A motor's holding brake squeezes a phenolic friction disc between a moving armature and this stationary rubbing face.

It lies flat on an aluminium casting that has a hole of 29.6 mm in the middle and four low lugs round it, on an inner diameter of 52.4 mm. The disc rubs between 33 and 41 mm across. Its boss, 26 mm across, turns in the middle and reaches 2.6 mm into the casting's hole.

Three M3 screws pass at a radius of 23.5 mm, at 30, 150 and 270 degrees. Round each, a 5 mm spacer presses on the face with about 1.7 kN.

The springs press with 96 N, and the face takes up to 0.71 N m. It holds at rest and slips only in emergency stops. The brake's gap is measured from this face. Quantity: 12,000 a year.

Aluminium would score under the lining, so the casting gets a steel face. The casting backs it across the whole rubbing band, so it needs little stiffness of its own: 1.4 mm of DC01 is enough. It is pierced and blanked in one stroke, ground on both faces because the gap starts here, and blackened.

The outside is 52 mm, which centres it in the lugs with 0.2 mm to spare all round. The bore is 30 mm. It clears the turning boss by 2 mm and ends 1.5 mm inside the rubbing band.

A closed 3.4 mm hole for each screw would leave a strip of 0.8 mm at the rim, thinner than the sheet, which tears in blanking. The holes are therefore slots open to the rim, with mouths rounded by 0.8 mm. Each still leaves 7.3 mm² under its spacer.

The part in FreeCAD (millimetres):

```python
"""Fixed plate."""

import FreeCAD as App
import Part
from FreeCAD import Vector

M3_CLEAR = 3.4
BRAKE_D = 52
BRAKE_PCD = 47
BRAKE_ANGLES = (30, 150, 270)
FIXED_T = 1.4
FIXED_BORE = 30
POST_D = 5

Z = Vector(0, 0, 1)


def slotted_disc(width, radius, thickness):
    """The body of armature and fixed plate: a disc with an open slot at each of the brake's screws."""
    disc = Part.makeCylinder(BRAKE_D / 2, thickness)
    # the seam of the rim goes into the first slot
    disc.rotate(Vector(0, 0, 0), Z, BRAKE_ANGLES[0])

    x0 = BRAKE_PCD / 2
    x1 = x0 + 2 * POST_D
    r = width / 2
    end = Part.Arc(Vector(x0, r, -1), Vector(x0 - r, 0, -1), Vector(x0, -r, -1)).toShape()
    sides = Part.makePolygon([Vector(x0, -r, -1), Vector(x1, -r, -1), Vector(x1, r, -1), Vector(x0, r, -1)])
    slot = Part.Face(Part.Wire([end] + sides.Edges)).extrude(Vector(0, 0, thickness + 2))
    for a in BRAKE_ANGLES:
        disc = disc.cut(slot.rotated(Vector(0, 0, 0), Z, a))

    # upright edges where the slots meet the rim
    corners = [e for e in disc.Edges
               if Vector(e.CenterOfMass.x, e.CenterOfMass.y, 0).Length > BRAKE_D / 2 - 0.01]
    return disc.makeFillet(radius, corners)


plate = slotted_disc(M3_CLEAR, 0.8, FIXED_T)
bore = Part.makeCylinder(FIXED_BORE / 2, FIXED_T + 2, Vector(0, 0, -1))

result = plate.cut(bore)
Part.show(result)
```
